Turning a pipette's push button raises or lowers the plunger's upper stop. This part turns that rotation into height, 0.75 mm for each microlitre, from 1 to 21 µL. Heights count from the lower end of its nut.
- Nut: glass-filled plastic, M9 × 0.75, 9.5 mm long.
- The plunger rod, a 5 mm hexagon, turns it and slides through freely.
- The lowest figure wheel, 9.5 to 15.9 mm, has a Ø9.12 mm bore and a key 1.4 mm wide reaching to 3.7 mm from the axis. It turns with this part but stays at its height.
- Above, a Ø12 mm bore, only Ø11.4 mm in its lowest 1 mm, runs from a floor at 31 mm to a stop face at 51 mm. These two faces end the travel. An NBR ring, 9.5 × 1.5 mm, rubs in the bore at 20% squeeze.
- The top takes a stop plug, M7 × 0.5, whose 1 mm O-ring grips in a Ø7.6 mm bore.
- Torque is at most 72 N mm.
- Yearly need: 10,000.

A hollow screw lets the rod turn it and still slide. It is turned from free-cutting brass, which takes the fine M7 × 0.5 thread cleanly and runs well in a plastic nut.

The lead angle is 0.75/(π × 8.5), or 1.6°, so a push along the axis can't turn it.

The head has 20 mm between its stops. Twenty turns use 15 mm, which leaves a head 5 mm long. Its Ø9.6 mm groove leaves the ring 1.2 mm, the 20% squeeze asked for. Under that groove 1 mm of wall remains round the plug's bore.

Only the lowest 10 mm is broached to a hexagon, 5.1 mm across flats. Above it a Ø6 mm bore clears the rod's 5.8 mm corners.

The keyway is 1.5 mm wide and 32 mm long, so the wheel's key stays in it at every setting. Its floor leaves 0.6 mm over the bore. Its edges are bevelled through the thread, because sharp ones would cut the plastic nut.

CAD program (OpenSCAD, mm):

```openscad
// Volume screw, drawn upward from its own lower end, which at 20 µL is 0.5 mm below the nut's.
// CEILING, CAGE_ROOF, HEAD_FLOOR, BUSH_END, SCREW_Z and HEAD_Z count from 31 mm below the nut's lower end.

$fn = 96;

LEAD = 0.75;
TURNS_FULL = 20;
TURNS_LEAST = 2;
OVERRUN = 0.75;
SETTING = LEAD * (TURNS_FULL - TURNS_LEAST);
CEILING = 88;
BUSH_L = 6;
SCREW_D = 9;
CAGE_ROOF = 60;
PLATE_T = 2;
HEAD_FLOOR = CAGE_ROOF + PLATE_T;
BUSH_END = CEILING - BUSH_L;
SCREW_Z = 30.5;
HEAD_D = 11.2;
HEAD_Z = HEAD_FLOOR + SETTING + OVERRUN;
SCREW_L = BUSH_END - OVERRUN - SCREW_Z;
SHANK_L = HEAD_Z - SCREW_Z;
SCREW_BORE = 6;
HEX = 5;
HEX_L = 10;
KEY_W = 1.5;
KEY_R = 3.6;
KEY_FLANK = 0.4;
KEYWAY_L = 32;
GROOVE_D = 9.6;
GROOVE_W = 2;
GROOVE_Z = SHANK_L + 1.2;
PLUG_D = 7;
PLUG_PITCH = 0.5;
PLUG_TAPPED = 9.5;
PLUG_DRILLED = 11;
PLUG_EDGE = 0.3;
LOCK_BORE = 7.6;
LOCK_DEPTH = 4.5;
eps = 0.01;

r = SCREW_D / 2;
head = HEAD_D / 2;
bore = SCREW_BORE / 2;
core = (PLUG_D - PLUG_PITCH) / 2;
lock = LOCK_BORE / 2;

// A round-ended slot along z, cut outwards from y = -floor_r and widened by bevel on each side
module keyway(floor_r, bevel) {
    translate([0, -floor_r, 0])
        rotate([90, 0, 0])
            hull()
                for (end = [-1, 1])
                    translate([0, end * (KEYWAY_L - KEY_W / 2), 0])
                        cylinder(h = 1, r1 = KEY_W / 2, r2 = KEY_W / 2 + bevel);
}

// M9 x 0.75, with a hexagon for the rod and a keyway for the lowest wheel, bevelled through the thread so that it doesn't cut its nut
module screw() {
    difference() {
        rotate_extrude()
            polygon([
                [HEX / 2, 0], [r - 0.5, 0], [r, 0.5], [r, SHANK_L], [head, SHANK_L],
                [head, GROOVE_Z], [GROOVE_D / 2, GROOVE_Z],
                [GROOVE_D / 2, GROOVE_Z + GROOVE_W], [head, GROOVE_Z + GROOVE_W],
                [head, SCREW_L], [lock + PLUG_EDGE, SCREW_L], [lock, SCREW_L - 0.5],
                [lock, SCREW_L - LOCK_DEPTH], [PLUG_D / 2, SCREW_L - LOCK_DEPTH - 0.1],
                [PLUG_D / 2, SCREW_L - PLUG_TAPPED], [core, SCREW_L - PLUG_TAPPED],
                [core, SCREW_L - PLUG_DRILLED], [bore, SCREW_L - PLUG_DRILLED - 0.1],
                [bore, HEX_L], [HEX / 2, HEX_L - 0.2]
            ]);
        translate([0, 0, -eps])
            cylinder(h = HEX_L + 1 + eps, r = (HEX / 2 + 0.05) / cos(30), $fn = 6);
        keyway(KEY_R, 0);
        keyway(KEY_R + KEY_FLANK, 1);
    }
}

screw();
```
